- Leads fast voltage spikes from the earthed foils in a transformer's coils to a stud on the floor of the case.
- Datum: the stud's axis, at the top of its seat washer.
- Lower end: an M8 stud. A second strap and a nut go on top of this part.
- Upper end: the underside of a copper bus 25 wide and 0.3 thick, level, 185.7 above the datum and 220 away horizontally. A 4 mm rivet joins them.
- The coils stand on rubber and can move by 2 mm in any direction; this part must not pull on the thin bus.
- It carries transients only, no load current.
- Indoors, in warm air. It is on the core when that is varnished and baked.
- 400 a year.

Spikes are fast, so inductance matters more than section, and a wide, flat conductor suits them. The strap is copper foil, 25 x 0.3, the same as the bus that it meets, so neither is the stiffer one at the rivet. It is cut by laser, bent twice and left bare; its contact faces are masked for the varnish.

It lies level for 75 from the stud, rises at about 57°, and turns level again 25 before the rivet. From hole to hole that is about 321 of foil, where a straight line would be 288. The bends and the thin foil take up the coils' 2 mm without loading the bus.

At the stud the hole is 9, with 14 from its centre to the strap's end. At the bus it is 4.1 for the rivet, again with 14 beyond. Both ends lie flat on their seats, so nut and rivet clamp foil to metal with no bend in the joint.

CAD program (build123d, mm):

```python
"""Shield strap. Runs from the rear stud along the floor and rises to the shield bus. Origin: under the stud's hole."""

from build123d import *

PAN_T = 2
CLEAR_M8 = 9
FOOT_H = 90
FLOOR_Z = FOOT_H + PAN_T
SUPPORT_H = 136
EARTH_STUD_Y = 235
PAD_T = 8
SUPPORT_Z = FLOOR_Z + SUPPORT_H
MOUNT_Z = SUPPORT_Z + PAD_T
BUILD = 35
STRIP_W = 150
WINDING_H, MARGIN = 240, 10
COIL_H = WINDING_H + 2 * MARGIN
LEG_PLAY, MANDREL_R = 2, 3
WEDGE_T = 5
BARRIER_T, WRAP_T, SHIELD_T = 1.5, 1, 0.3
SECONDARY_BUILD = 18
DUCT = 10


def grown(outline, by):
    """An outline (half width, half depth, corner radius) with a layer wound on it."""
    return tuple(round(size + by, 2) for size in outline)


BARRIER_IN = (BUILD + LEG_PLAY, STRIP_W / 2 + WEDGE_T, MANDREL_R)
BARRIER_OUT = grown(BARRIER_IN, BARRIER_T)
SECONDARY_IN = (BARRIER_OUT[0], BARRIER_OUT[1] + DUCT, BARRIER_OUT[2])
SECONDARY_OUT = grown(SECONDARY_IN, SECONDARY_BUILD)
WRAP_IN = grown(SECONDARY_OUT, DUCT)
SHIELD_IN = grown(WRAP_IN, WRAP_T)
SHIELD_OUT = grown(SHIELD_IN, SHIELD_T)
SHIELD_TAB_L = 32
SHIELD_TOE = 55
BLOCK_T = 12
LOOP_BAND_T = 0.5
YOKE_H = 2 * BUILD + LOOP_BAND_T  # the lower yoke: the inner loops stand on their bands
WINDOW_H = COIL_H + 2 * BLOCK_T
CORE_DROP = 16  # the core hangs this far below the clamp feet
CORE_Z = MOUNT_Z - CORE_DROP  # the core's underside
COIL_Z = CORE_Z + YOKE_H + WINDOW_H / 2  # the middle of the coils and the inner loops
BOND_X = 248
STRAP_W = 25  # the shields' bus and strap, which are as thin as their foil
STRAP_END, STRAP_FLAT = 14, 25  # from a strap's hole to its end and to its first bend
SHIELD_STRAP_FLAT, SHIELD_STRAP_X = 75, -40  # how far it runs along the floor, and where it meets the bus
BUS_RIVET_HOLE = 4.1
BUS_Y, BUS_Z = SHIELD_OUT[1] + SHIELD_TOE - STRAP_W / 2, COIL_Z - WINDING_H / 2 - SHIELD_TAB_L - SHIELD_T  # the shield bus's underside
LARGE_WASHER = {6: (6.4, 18, 1.6), 8: (8.4, 24, 2), 10: (10.5, 30, 2.5)}  # ISO 7093
SEAT_WASHER = LARGE_WASHER[10]  # on bare floor round the bonding stud's flange (1.4 high at most), so that the nut clamps the straps alone
SIDES = (-1, 1)


def bent(points, t, radius=None):
    """The section of a sheet t thick whose middle line runs through the points; the inner radius is t unless one, or a list of them, is given."""
    spots = [Vector(p) for p in points]
    ways = [(b - a).normalized() for a, b in zip(spots, spots[1:])]
    radii = radius if isinstance(radius, list) else [radius or t] * len(ways)
    setbacks = [0, *((r + t / 2) * (a - b).length / (a + b).length for r, a, b in zip(radii, ways, ways[1:])), 0]
    with BuildSketch() as section:
        with BuildLine():
            faces = []
            for side in SIDES:
                shifts = [Vector(-way.Y, way.X) * side * t / 2 for way in ways]
                flats = [Line(spots[n] + shifts[n] + way * setbacks[n], spots[n + 1] + shifts[n] - way * setbacks[n + 1]) for n, way in enumerate(ways)]
                for before, after in zip(flats, flats[1:]):
                    TangentArc(before @ 1, after @ 0, tangent=before % 1)
                faces.append(flats)
            Line(*[flats[0] @ 0 for flats in faces])
            Line(*[flats[-1] @ 1 for flats in faces])
        make_face()
    return section.sketch


def strip(line, width, t, cover=0, radii=()):
    """A bent strip whose middle line lies in the YZ plane; with cover, grown by that much all round."""
    with BuildPart() as body:
        extrude(Plane.YZ * bent(line, t + 2 * cover, [r - cover for r in radii] or t - cover), width / 2 + cover, both=True)
    return body.part


REAR_STUD = (-BOND_X, EARTH_STUD_Y)
STRAP_Z = FLOOR_Z + SEAT_WASHER[2]
SHIELD_STRAP_WAY = Vector(SHIELD_STRAP_X, BUS_Y) - Vector(REAR_STUD)

run, low, high = SHIELD_STRAP_WAY.length, SHIELD_T / 2, BUS_Z - STRAP_Z - SHIELD_T / 2
with BuildPart() as strap:
    add(strip([(-STRAP_END, low), (SHIELD_STRAP_FLAT, low), (run - STRAP_FLAT, high), (run + STRAP_END, high)], STRAP_W, SHIELD_T))
    Hole(CLEAR_M8 / 2)
    with Locations((0, run, high)):
        Hole(BUS_RIVET_HOLE / 2)

result = strap.part
```
